A toothed belt 30 mm wide must not wander off its pulley, so a washer stands at each end of the teeth. The washer sits on a 35.015 mm journal and fills the 2 mm between the toothed part, 38.8 mm across its tips, and a ball bearing. The belt's back runs at 41.8 mm diameter. The bearing's inner ring turns with the pulley and is 44 mm in outside diameter; everything beyond that stands still and must not be touched. Speed reaches 1,920 rpm. An axis takes four, which makes 6,000 a year, and the fitter should not have to look which way round one goes.

The washer has to stand higher than the belt's back yet stay off the bearing's fixed parts. I make it 45 mm in diameter, 1.6 mm above the belt, and flare both faces by 10° from 39 mm outwards. At the rim each face has fallen 0.5 mm, so only the flat hub touches the bearing, and it touches the inner ring alone.

On the belt side the same flare leads a wandering edge back in. Because both faces are alike, the washer fits either way round.

The hub is 2 mm thick to fill the gap. The 35.1 mm bore slides over the journal by hand.

I turn it from 303 stainless tube in one chucking, with the parting blade cutting the far flare, then tumble it so that no burr meets the belt.

CAD program (build123d, mm):

```python
"""Belt guide washer. Flared on both sides, so that it goes on either way round and touches only the bearing's inner ring."""

import math
from build123d import *

BEARING_BORE = 35
WASHER_D, WASHER_T, WASHER_HUB_D, WASHER_FLARE, WASHER_PLAY = 45, 2, 39, 10, 0.1        # guide the belt
WASHER_FALL = (WASHER_D - WASHER_HUB_D) / 2 * math.tan(math.radians(WASHER_FLARE))

bore = (BEARING_BORE + WASHER_PLAY) / 2
with BuildPart() as washer:
    with BuildSketch(Plane.XZ):
        Polygon((bore, 0), (WASHER_D / 2, 0), (WASHER_D / 2, WASHER_T / 2 - WASHER_FALL), (WASHER_HUB_D / 2, WASHER_T / 2), (bore, WASHER_T / 2), align=None)
        mirror(about=Plane.XZ)
    revolve(axis=Axis.Z)

result = washer.part
```
